Design the fixed foot of a floor-mounted welding robot, 800 a year; heights run from the floor, radii from the vertical turning axis. It stands on four M16 anchors on a 260 mm square, on a plinth 400 mm wide, and carries a gear unit whose Ø222 mm flange sits at 78 mm, with twelve M8 screws on Ø206 mm and a Ø186 mm body that reaches 24 mm below the flange, where a grease cover must seal on it. Above, a turntable's rim turns at 150 mm and its stop wedge sweeps out to 138 mm radius, down to 122 mm; the fixed stop needs a 60 x 20 mm seat with two M10 threads 44 mm apart, 126 mm behind the axis at 96 mm. Cables enter through a 194 x 108 mm socket plate that stands 205 mm behind the axis, centred at 64 mm, and rise through the middle. The grease cover, Ø220 mm, hangs on six M5 screws on Ø206 mm, midway between M8 ones. A cover of Ø313 x 3 mm closes the underside, sunk into the foot, on four M4 screws on Ø302 mm. The socket plate has six M5 screws, in two rows 96 mm apart, with 91 mm from screw to screw. The foot also needs holes for four 8 mm locating pins beside the anchors, an M4 earth screw inside the box, and a 4 mm hole in its flank for the gauge that sets the turntable's zero. The robot tilts the foot with up to 1,500 N m and twists it with 1,080 N m.

The foot has to be stiff and may be heavy, since nothing lifts it in use. Grey iron suits that, and a sand casting gives the drum, the deck and the socket box in one piece round one core.

- **Foot:** 18 mm thick, Ø344 mm, with four lugs for the anchors. Tilted over a corner, the worst case, the foot pulls one anchor with about 1,500 / 0.37 m = 4.1 kN.
- **Deck:** 16 mm thick. That gives the M8 threads two diameters and leaves 8 mm of the gear unit's body below it for the cover's seal. The Ø186 mm bore is held to H7, because it centres the robot.
- **Drum:** walls of 10 to 11 mm below the deck, and above it from 14 mm down to 9 mm, with a top edge of 5 mm. It ends at 146 mm, which leaves 4 mm under the turning rim. Inside, its radius of 141 mm or more clears the wedge.
- **Stop seat:** a solid boss rises from the deck to 96 mm, so the M10 threads can be 19 mm deep.
- **Box:** 8 to 10 mm walls, open at the back behind a faced frame for the socket plate. Its floor is 12 mm thick, but only 4 mm over the recess for the underside cover.

CAD program (FreeCAD, mm):

```python
"""Base."""

import math
import FreeCAD as App
import Part
from FreeCAD import Vector

STOCK, DRAFT = 2.5, 1.5  # on the machined faces of castings; degrees
LEAD = 0.5
PITCH = {3: 0.5, 4: 0.7, 5: 0.8, 6: 1, 8: 1.25, 10: 1.5, 12: 1.75}


class ZERO:  # a reamed hole that lines up with one in the turntable at its zero, for a gauge with two pins
    d, deep = 4, 5


class J1_RV:
    od, body = 222, 186
    pcd, n, screw = 206, 12, 8


class EARTH_TAG:  # on a bare boss of the base
    at, boss = (20, 156, 84), 16


FOOT_R, FOOT_H, LUG_R = 172, 18, 19
ANCHORS, ANCHOR_D, ANCHOR_SEAT = 260, 18, 32  # four M16 on a square
FOOT_PIN_R, FOOT_PIN_D, FOOT_PIN_TURN = 172, 8, 11  # locating holes beside the anchors
BASE_R, BASE_TOP_R, BASE_H, BASE_WALL = 158, 151, 146, 10
DECK_Z, DECK_T = 78, 16
BOX_W, BOX_H, BOX_Y, BOX_WALL = 200, 122, 205, 8


class PLATE:
    z, window, rim = 64, (168, 84), 15
    screws = [(x, z) for x in (-91, 0, 91) for z in (-48, 48)]


class J1_STOP:  # a padded fin that bends in a crash and is replaced
    y, z, t = 126, 96, 20
    foot, screw, pitch = (60, 14), 10, 44


class GREASE_COVER:  # under the J1 reducer
    d, n = 220, 6


class BASE_COVER:  # closes the underside
    d, recess, pcd = 313, 8, 302


J1_MOTOR_TURN = 130
WAYS = {"+X": (1, 0, 0), "-X": (-1, 0, 0), "+Y": (0, 1, 0), "-Y": (0, -1, 0), "+Z": (0, 0, 1), "-Z": (0, 0, -1)}
FLIP = App.Placement(Vector(0, 0, 0), App.Rotation(Vector(1, 0, 0), 180))


def facing(way, x=0, y=0, z=0):
    """A frame at (x, y, z) whose z looks that way. Its x is the link's y if it looks along x, else the link's x."""
    ahead = Vector(*WAYS[way])
    side = Vector(0, 1, 0) if way[1] == "X" else Vector(1, 0, 0)
    return App.Placement(Vector(x, y, z), App.Rotation(side, ahead.cross(side), ahead, "ZXY"))


def pos(x, y, z=0):
    return App.Placement(Vector(x, y, z), App.Rotation())


def up(z):
    return pos(0, 0, z)


def polar(r, angle):
    return r * math.cos(math.radians(angle)), r * math.sin(math.radians(angle))


def ring(pcd, n, start=0):
    return [polar(pcd / 2, start + 360 * k / n) for k in range(n)]


def corners(w, h):
    return [(a * w / 2, b * h / 2) for a in (-1, 1) for b in (-1, 1)]


def joined(bends):
    """A closed wire through bends, each a sharp corner [point] or an arc [start, middle, end]."""
    edges = []
    for bend, following in zip(bends, [*bends[1:], bends[0]]):
        if len(bend) == 3:
            edges.append(Part.Arc(*bend).toShape())
        edges.append(Part.LineSegment(bend[-1], following[0]).toShape())
    return Part.Wire(edges)


def outline(points, x=Vector(1, 0, 0), y=Vector(0, 1, 0)):
    """A wire through points; a third number rounds that corner."""
    spots = [x * p[0] + y * p[1] for p in points]
    bends = []
    for k, (p, spot) in enumerate(zip(points, spots)):
        if len(p) > 2 and p[2]:
            r = p[2]
            back = (spots[k - 1] - spot).normalize()
            ahead = (spots[(k + 1) % len(spots)] - spot).normalize()
            half = back.getAngle(ahead) / 2
            inward = (back + ahead).normalize()
            reach = r / math.tan(half)
            bends.append([spot + back * reach, spot + inward * (r / math.sin(half) - r), spot + ahead * reach])
        else:
            bends.append([spot])
    return joined(bends)


def rectangle(w, h, r=0.0):
    return outline([(-w / 2, -h / 2, r), (w / 2, -h / 2, r), (w / 2, h / 2, r), (-w / 2, h / 2, r)])


def band_points(circles, z, inset=0.0):
    """For each circle (x, y, r), taken anticlockwise: where a taut band round them all meets it, lies midway and leaves it."""
    ways = [math.atan2(b[1] - a[1], b[0] - a[0]) - math.acos((a[2] - b[2]) / math.hypot(b[0] - a[0], b[1] - a[1]))
            for a, b in zip(circles, [*circles[1:], circles[0]])]
    arcs = [(a, a + (b - a) % math.tau / 2, a + (b - a) % math.tau) for a, b in zip([ways[-1], *ways], ways)]
    return [[Vector(x + (r - inset) * math.cos(t), y + (r - inset) * math.sin(t), z) for t in arc]
            for (x, y, r), arc in zip(circles, arcs)]


def band(circles, z0, z1):
    """The body inside that band, with draft toward z1."""
    inset = (z1 - z0) * math.tan(math.radians(DRAFT))
    return Part.makeLoft([joined(band_points(circles, z0)), joined(band_points(circles, z1, inset))], True, True)


def turned(profile, at=App.Placement()):
    """A profile of (radius, height) swept round the frame's z."""
    face = Part.Face(outline(profile, Vector(0, 1, 0), Vector(0, 0, 1)))
    return face.revolve(Vector(0, 0, 0), Vector(0, 0, 1), 360).transformed(at.toMatrix())


def disc(d, z0, z1, at=App.Placement()):
    """A round body from z0 to z1."""
    return Part.makeCylinder(d / 2, abs(z1 - z0), Vector(0, 0, min(z0, z1))).transformed(at.toMatrix())


def block(w, h, z0, z1, at=App.Placement(), r=0.0):
    body = Part.Face(rectangle(w, h, r)).extrude(Vector(0, 0, z1 - z0))
    return body.transformed((at * up(z0)).toMatrix())


def flat(at, size, stock=STOCK):
    """A faced patch: a disc of diameter size, or a rectangle (w, h, corner radius)."""
    if isinstance(size, tuple):
        return [block(size[0], size[1], 0, stock + 1, at, size[2])]
    return [disc(size, 0, stock + 1, at)]


def through(at, spots, d, depth):
    return [disc(d, 0.1, -depth - 0.1, at * pos(*spot)) for spot in spots]


def tapped(at, spots, d, depth):
    """Blind tapped holes, drilled three pitches deeper than the thread."""
    drill, drilled = d - PITCH[d], depth + 3 * PITCH[d]
    tip = drill / 2 * math.tan(math.radians(20))
    profile = [(0, 0.1), (d / 2, 0.1), (d / 2, -depth), (drill / 2, -depth), (drill / 2, -drilled), (0, -drilled - tip)]
    return [turned(profile, at * pos(*spot)) for spot in spots]


def zero_hole(at, stock=1):
    """Reamed as deep as drilled."""
    drilled = ZERO.deep + 1
    tip = (ZERO.d - 0.2) / 2 * math.tan(math.radians(20))
    return [turned([(0, stock + 0.1), (ZERO.d / 2, stock + 0.1), (ZERO.d / 2, -drilled), (0, -drilled - tip)], at)]


J1_AT = App.Placement(Vector(0, 0, DECK_Z), App.Rotation(Vector(0, 0, 1), J1_MOTOR_TURN))
PLATE_AT = facing("+Y", 0, BOX_Y, PLATE.z)
FOOT_PINS = [polar(FOOT_PIN_R, a + way * FOOT_PIN_TURN) for a, way in ((45, -1), (135, 1), (225, -1), (315, 1))]
J1_STOP_AT, J1_STOP_SCREWS = pos(0, J1_STOP.y, J1_STOP.z), [(way * J1_STOP.pitch / 2, 0) for way in (1, -1)]
EARTH_AT = facing("+Y", *EARTH_TAG.at) * App.Placement(Vector(0, 0, 0), App.Rotation(Vector(0, 0, 1), -90))
BASE_COVER_SCREWS, GREASE_COVER_SCREWS = ring(BASE_COVER.pcd, 4, 45), ring(J1_RV.pcd, GREASE_COVER.n)
UNDER_DECK_AT = J1_AT * up(-DECK_T) * FLIP


def base_cuts():
    pilot = J1_RV.body / 2
    return [
        # foot
        *flat(facing("-Z", 0, (BOX_Y - FOOT_R) / 2), (2 * FOOT_R + 30, FOOT_R + BOX_Y + 30, 0)),
        # anchor holes and locating holes
        *through(facing("-Z"), corners(ANCHORS, ANCHORS), ANCHOR_D, FOOT_H),
        *through(up(FOOT_H), FOOT_PINS, FOOT_PIN_D, FOOT_H),
        # cover recess and screws
        disc(BASE_COVER.d + 1, 0.1, -BASE_COVER.recess, facing("-Z")),
        *tapped(facing("-Z", z=BASE_COVER.recess), BASE_COVER_SCREWS, 4, 9),
        # anchor seats
        *[disc(ANCHOR_SEAT, 0.1, -1.5, pos(x, y, FOOT_H)) for x, y in corners(ANCHORS, ANCHORS)],
        # reducer seat, pilot with its lead-in, and screws
        *flat(J1_AT, J1_RV.od + 6),
        turned([(0, 0.1), (pilot + LEAD, 0.1), (pilot + LEAD, 0), (pilot, -LEAD), (pilot, -DECK_T - 1), (0, -DECK_T - 1)], J1_AT),
        *through(J1_AT, ring(J1_RV.pcd, J1_RV.n, 180 / J1_RV.n), J1_RV.screw, DECK_T),
        # stop seat and screws
        *flat(J1_STOP_AT, (J1_STOP.foot[0] + 3, J1_STOP.t + 3, 5)),
        *tapped(J1_STOP_AT, J1_STOP_SCREWS, J1_STOP.screw, 19),
        # grease cover seat and screws
        *flat(UNDER_DECK_AT, GREASE_COVER.d + 6),
        *tapped(UNDER_DECK_AT, GREASE_COVER_SCREWS, 5, 10),
        # socket plate seat and screws
        *flat(PLATE_AT * pos(0, PLATE.z - BOX_H / 2), (BOX_W + 30, BOX_H + 30, 0), STOCK + 1.5),
        *tapped(PLATE_AT, PLATE.screws, 5, 10),
        # earth seat and screw
        *flat(EARTH_AT, EARTH_TAG.boss + 2),
        *tapped(EARTH_AT, [(0, 0)], 4, 8),
        # J1 zero
        *zero_hole(facing("-X", -BASE_TOP_R - 1, 0, BASE_H - 16)),
    ]


def base_outside():
    circles = []
    for lug in ring(math.hypot(ANCHORS, ANCHORS), 4, 45):
        circles += [(*lug, LUG_R), (0, 0, FOOT_R)]
    foot = band(circles, -STOCK, FOOT_H)
    inner, pad = BASE_TOP_R - BASE_WALL, J1_RV.od / 2 + 1
    body = turned([(0, 0), (BASE_R + 6, 0), (BASE_R + 6, FOOT_H), (BASE_R, FOOT_H + 0.01, 4), (BASE_TOP_R + 1, BASE_H - 10, 8),
                   (BASE_TOP_R - 3, BASE_H, 3), (inner + 2, BASE_H, 1.5), (inner, DECK_Z - 2, 5), (pad + 1, DECK_Z - 2),
                   (pad, DECK_Z + STOCK), (0, DECK_Z + STOCK)])

    inset = (BOX_H + STOCK) * math.tan(math.radians(1))
    middle = BOX_Y / 2 + STOCK + 1.5
    low = rectangle(BOX_W + 4, BOX_Y).translated(Vector(0, middle, -STOCK))
    high = rectangle(BOX_W + 4 - 2 * inset, BOX_Y - 2 * inset).translated(Vector(0, middle, BOX_H))
    box = Part.makeLoft([low, high], True, True)
    box = box.makeFillet(9, [e for e in box.Edges if abs(e.CenterOfMass.z - BOX_H) < 0.01 and abs(e.CenterOfMass.x) > 1])
    box = box.cut(disc(2 * inner + 10, -10, BASE_H))

    near, end = J1_STOP.y - 1, J1_STOP.pitch / 2 + 1
    stop = band([(-end, near, 10), (end, near, 10), (end, inner - 4, 8), (-end, inner - 4, 8)], DECK_Z - 3, J1_STOP.z + STOCK)
    return foot.fuse(body).fuse(box).fuse(stop).removeSplitter()


def base_rooms():
    """Under the deck, the reducer's bore, and the socket box with its window."""
    low, inside, pad = DECK_Z - DECK_T, BASE_R - BASE_WALL, GREASE_COVER.d / 2 + 1
    room = turned([(0, -30), (inside - 9, -30), (inside - 8, 10), (inside, 20, 6), (inside - 3, low, 6), (pad + 1, low), (pad, low - STOCK),
                   (J1_RV.body / 2 - STOCK, low - STOCK), (J1_RV.body / 2 - STOCK, DECK_Z + 20), (0, DECK_Z + 20)])
    box = block(BOX_W - 2 * BOX_WALL, BOX_H - 2 * BOX_WALL - 4, -BOX_Y + 60, -PLATE.rim, facing("+Y", 0, BOX_Y, BOX_H / 2 + 2), 14)
    boss_r, boss_h = EARTH_TAG.boss / 2 + 1, 10 + STOCK
    boss = Part.makeCone(boss_r, boss_r - boss_h * math.tan(math.radians(5)), boss_h, Vector(0, 0, -10))
    box = box.cut(disc(2 * BASE_TOP_R + 2, low - STOCK - 0.5, BASE_H)).cut(boss.transformed(EARTH_AT.toMatrix()))
    window = block(*PLATE.window, -PLATE.rim - 1, 40, PLATE_AT, 10)
    return room.fuse(box).fuse(window).removeSplitter()


def make_base():
    return base_outside().cut(base_rooms()).cut(base_cuts()).removeSplitter()


result = make_base()
Part.show(result)
```
